- A hose retractor on a robot's forearm has a plastic slider, which draws the hose in by a spring. Two of these parts guide it, side by side, 36 mm apart.
- They span two plastic end pieces whose faces are 480 mm apart. Each end piece can house up to 10 mm of the part's end, and is reached from behind for fastening.
- The slider is 50 mm long and travels 280 mm, many times an hour, without lubrication.
- Load: at rest the spring pushes the slider against one end piece with 60 N, about 90 mm to the side of the pair. With the slider drawn right out, it pushes with 270 N on the same line.
- Dust and damp get in. The surface must stay smooth for years.
- 1,200 a year.

A plastic slider without grease wants a smooth, rust-free track. Ground 304 bar comes that way, so only its ends need work: they are faced and tapped on a lathe.

- Length is 500 mm: the 480 mm span and 10 mm housed at each end.
- Diameter is 12 mm. The off-centre push is worst with the slider drawn right out and the hose slack: 270 N x 0.09 m = 24.3 N m, or 12.2 for each rod. On 170 mm³ that is 72 MPa, and 304 yields at about 200, so the rod stays straight.
- The slider can still bind. Pushed 90 mm off the rods and guided over 50 mm, it jams once friction passes 50 / (2 x 90) = 0.28, and plain acetal runs dry on steel at 0.2 to 0.35. The slider must be made of PTFE-filled acetal, which stays below 0.2; the rod needs no change for it.
- Each end has an M6 thread, 14 mm deep. A screw through the end piece pulls the rod against the bottom of its pocket, which fixes the distance between the end pieces too.
- The rod keeps one diameter throughout, with only a small chamfer at each end to lead it into slider and pockets.

The part in build123d (millimetres):

```python
"""Slide rod. It lies along z from -530 to -30; the end pieces' faces are at -520 and -40."""

from types import SimpleNamespace as Sizes
from build123d import *

UP = Rot()
DOWN = Rot(180, 0, 0)
RIGHT = Rot(90, 0, 0)
EDGE = 0.5  # lead-in chamfer
PITCH = {3: 0.5, 4: 0.7, 5: 0.8, 6: 1, 8: 1.25, 10: 1.5, 12: 1.75, 16: 2, 20: 2.5, 24: 3}
TAP_DRILL = {3: 2.5, 4: 3.3, 5: 4.2, 6: 5, 8: 6.8, 10: 8.5, 12: 10.2, 16: 14, 20: 17.5, 24: 21}
GUIDE_LENGTH = 40
RETRACTOR_STROKE = 280
SLIDER_LENGTH = 50
SLIDE_ROD_D = 12
SLIDE_ROD_SINK = 10
RETURN_SPRING = Sizes(outer=85, wire=5, coils=16, free=520, fitted=440, seat=5)


def steps(start, *sizes):
    """Points (r, z) along a stepped round, from (diameter, end) pairs."""
    points = []
    for d, end in sizes:
        points += [(d / 2, start), (d / 2, end)]
        start = end
    return points


def profile(outside, inside=None, edge=EDGE):
    """The half section of a round piece, with its outer corners chamfered. Both lists rise in z."""
    loop = outside + (inside or [(0, outside[0][1]), (0, outside[-1][1])])[::-1]
    loop = [Vector(p) for p, q in zip(loop, loop[1:] + loop[:1]) if p != q]
    points = []
    for a, b, c in zip(loop[-1:] + loop[:-1], loop, loop[1:] + loop[:1]):
        u, v = (b - a).normalized(), (c - b).normalized()
        square = edge and b.X > 0 and u.cross(v).Z > 0.99 and min((b - a).length, (c - b).length) > 1.5 * edge
        points += [b - u * edge, b + v * edge] if square else [b]
    return [(p.X, p.Y) for p in points]


def outline(points, at=UP):
    """A sketch from corners (x, y) or (x, y, radius)."""
    with BuildSketch(Plane(at)) as sketch:
        turning = sum(p[0] * q[1] - q[0] * p[1] for p, q in zip(points, points[1:] + points[:1]))
        Polygon(*[p[:2] for p in points][::1 if turning > 0 else -1], align=None)
        for x, y, radius in (p for p in points if len(p) == 3):
            fillet(sketch.vertices().sort_by_distance((x, y, 0))[0], radius)
    return sketch.sketch


def spin(points, at=UP, mode=Mode.ADD):
    """Revolves a half section about z, at one place or several."""
    with BuildPart() as round_body:
        revolve(outline(points, RIGHT), Axis.Z)
    with Locations(*(at if isinstance(at, list) else [at])):
        add(round_body.part, mode=mode)


def tap(places, size, depth, drilled=None):
    """Blind threads; the drill goes three pitches further."""
    drilled = drilled or depth + 3 * PITCH[size]
    spin([(0, 0), *steps(0, (size, -depth), (TAP_DRILL[size], -drilled)), (0, -drilled)], places, Mode.SUBTRACT)


SLIDER_AT = Pos(0, 0, -GUIDE_LENGTH - RETURN_SPRING.fitted + 2 * RETURN_SPRING.seat - SLIDER_LENGTH)  # drawn right in
SLIDE_ROD, SLIDE_STOP = (profile(steps(start, (SLIDE_ROD_D, SLIDE_ROD_SINK - GUIDE_LENGTH))) for start in (SLIDER_AT.position.Z - SLIDE_ROD_SINK, -GUIDE_LENGTH - RETURN_SPRING.fitted + 2 * RETURN_SPRING.seat + RETRACTOR_STROKE))
ROD_TAP = 14
section = SLIDE_ROD
tapped_ends = 2

ends = [Pos(0, 0, max(z for _, z in section)), Pos(0, 0, min(z for _, z in section)) * DOWN]
with BuildPart() as rod:
    spin(section)
    tap(ends[:tapped_ends], 6, ROD_TAP)

result = rod.part
```
